Four swivel castors carry a 225 kg welding robot on its cabinet. The cabinet's floor is 3 mm steel sheet, too thin to hold their screws. Design what goes between floor and castor.

- Castor plate: 77 × 67 mm, 3 mm thick, with holes for four M8 at 60 × 50 mm about its centre.
- Above: the flat underside of the steel floor. Two steel tubes of the frame, each 40 mm wide, are welded to the floor's upper side here: one lies 2 to 42 mm from the cabinet's end, the other 12 to 52 mm from its side. The castor's centre is 45 mm from the cabinet's side and 45 mm from its end, and the new part may not stand out past either.
- The screws go in from below. The floor's upper side cannot be reached.
- Load: up to 1,500 N upward from the wheel, 24 mm beside the swivel's centre, from any direction.
- Castors must be replaceable on site.
- Wet workshop floors; coated with the cabinet.
- 1,200 a year.

Since nobody can hold a nut above the floor, the threads must be in the pad itself. It is a 10 mm plate of S235, welded under the floor. Laser cutting gives the outline, and four M8 threads are tapped right through at 60 × 50 mm.

The thickness comes from the thread. An M8 × 12 screw through the 3 mm castor plate has 9 mm in the pad, more than its own diameter, and ends 1 mm short of the floor.

At 80 × 70 mm the pad is 1.5 mm larger than the castor's plate on every side, so the whole plate bears on it. It stays 5 mm inside the cabinet's side and 10 mm inside its end.

The wheel's offset load asks 1,500 × 0.024 = 36 Nm, which the pad spreads through the floor into the two frame tubes that cross above it; the 3 mm sheet alone would be too weak. Its corners are rounded by 6 mm.

The part in CadQuery (millimetres):

```python
"""Castor pad."""

import cadquery as cq

PLATE_T = 10
PAD = (80, 70)
CASTOR_HOLES = [(x, y) for x in (-30, 30) for y in (-25, 25)]

result = (
    cq.Workplane("XY")
    .box(*PAD, PLATE_T, centered=(True, True, False))
    .edges("|Z")
    .fillet(6)
    .faces(">Z")
    .workplane(origin=(0, 0, PLATE_T))
    .pushPoints(CASTOR_HOLES)
    .hole(8)
)
```
